Your wheel sits above a servo's motor and has to reach down past its own support. Take the top of that support as z 0: it is a fixed tower, 6.8 mm across at most, with a bush that ends at +0.1.

The wheel is driven 4:1 by a 12-tooth pinion, module 0.3, shift +0.4, on an axis 9.0 mm away. That pinion's free teeth run from z −3.8 to −1.6. Below z −3.8 another wheel turns. Above z −1.5, on the same neighbouring axis, is a gear 6.35 mm across, and above z 3.2 one of 14.4 mm.

It carries a 10-tooth pinion of module 0.4, shift +0.45, with a stub turned down to 4.3 mm, from z 0.2 to 2.3; leave 0.1 mm of the stub standing out below. Stall torque is 0.42 N·m at up to 940 rpm, greased. 50,000 a year.

The teeth have to lie beside the tower while the pinion sits above it, so the wheel becomes a bell.

Its rim has 48 teeth of module 0.3, shift −0.4, with a 14.75 mm tip. It is 1.5 mm thick, from z −3.4 to −1.9, which leaves 0.4 mm to the gears below and above. From there up, the bell is only 10 mm across and passes the 6.35 mm gear by 0.8 mm. Its 7.6 mm bore clears the tower by 0.4 mm and leaves a 1.2 mm wall.

A 2 mm web closes the top. It has a toothed hole, 0.03 mm tight on the stub, so torque passes through teeth.

At stall the tooth force is 0.42 / 0.00677 = 62 N on a narrow face, so the rim is case-hardened 16MnCr5. The bell is turned from bar, broached and hobbed. The rim is at the open end and wider than the bell, so the hob runs out freely.

CAD program (CadQuery, mm):

```python
"""Second wheel, built up from the rim's lower face: z 0 here is z -3.4 in the brief.

CASE_TOP, DECK_TOP and the constants ending in _Z are heights above the servo's bottom face, where the tower's top is at 29.8.
"""

import math
import cadquery as cq

CASE_TOP = 23.8
REBATE = 1.2
LEAD_IN = 0.3
WHEEL_2 = dict(module=0.3, teeth=48, shift=-0.4, tip=14.75)
PINION_2 = dict(module=0.4, teeth=10, shift=0.45, tip=5.1)
BACKLASH = 0.02  # off each tooth
STUB_2 = (4.3, 3.7)
PRESS = 0.03
DECK_Z, DECK_T = CASE_TOP - REBATE, 2
DECK_TOP = DECK_Z + DECK_T
END_PLAY = 0.1
FACE_GAP = 0.4
PROUD = 0.1  # a stub stands out of its wheel, and bears the thrust
BUSH_L = DECK_T
WHEEL_1_T = 1.2
WHEEL_2_T = 1.5
GEAR_1_Z = DECK_TOP + END_PLAY
WHEEL_2_Z = GEAR_1_Z + PROUD + WHEEL_1_T + FACE_GAP
TOWER_BUSH_Z = 27.9
GEAR_2_Z = TOWER_BUSH_Z + BUSH_L + END_PLAY
BELL_D, BELL_BORE, BELL_WEB = 10, 7.6, 2


def polar(r, angle):
    return r * math.cos(angle), r * math.sin(angle)


def root_d(gear):
    return gear["module"] * (gear["teeth"] - 2.5 + 2 * gear["shift"])


def toothed(gear, tip=None, root=None, thinned=BACKLASH):
    """Involute outline with a tooth on +x; tip and root cut it to other diameters.

    The root must lie inside the base circle; the flanks run straight between the two.
    """
    m, z, angle = gear["module"], gear["teeth"], math.radians(20)
    r_tip, r_root, r_base = (tip or gear["tip"]) / 2, (root or root_d(gear)) / 2, m * z / 2 * math.cos(angle)
    involute = lambda a: math.tan(a) - a
    half_pitch = (math.pi / 2 + 2 * gear["shift"] * math.tan(angle) - thinned / m) / z
    half = lambda r: half_pitch + involute(angle) - involute(math.acos(min(r_base / r, 1)))
    radii = [r_base + (r_tip - r_base) * (k / 4) ** 1.5 for k in range(5)]
    pitch = 2 * math.pi / z
    outline = cq.Workplane("XY").moveTo(*polar(r_root, -half(r_base)))
    for k in range(z):
        mid = k * pitch
        outline = (
            outline.lineTo(*polar(r_base, mid - half(r_base)))
            .spline([polar(r, mid - half(r)) for r in radii[1:]], includeCurrent=True)
            .threePointArc(polar(r_tip, mid), polar(r_tip, mid + half(r_tip)))
            .spline([polar(r, mid + half(r)) for r in radii[-2::-1]], includeCurrent=True)
            .lineTo(*polar(r_root, mid + half(r_base)))
            .threePointArc(polar(r_root, mid + pitch / 2), polar(r_root, mid + pitch - half(r_base)))
        )
    return outline.close()


def toothed_hole(mate, stub):
    return toothed(mate, tip=stub[0] - PRESS, root=stub[1], thinned=BACKLASH + PRESS)


BELL_DEPTH = GEAR_2_Z + PROUD - WHEEL_2_Z

cup = (
    cq.Workplane("XY")
    .circle(BELL_D / 2)
    .extrude(BELL_DEPTH + BELL_WEB)
    .faces(">Z")
    .chamfer(LEAD_IN)
)
bore = cq.Workplane("XY").circle(BELL_BORE / 2).extrude(BELL_DEPTH)
socket = toothed_hole(PINION_2, STUB_2).extrude(BELL_WEB).translate((0, 0, BELL_DEPTH))

bell = toothed(WHEEL_2).extrude(WHEEL_2_T).union(cup).cut(bore).cut(socket)

result = bell
```
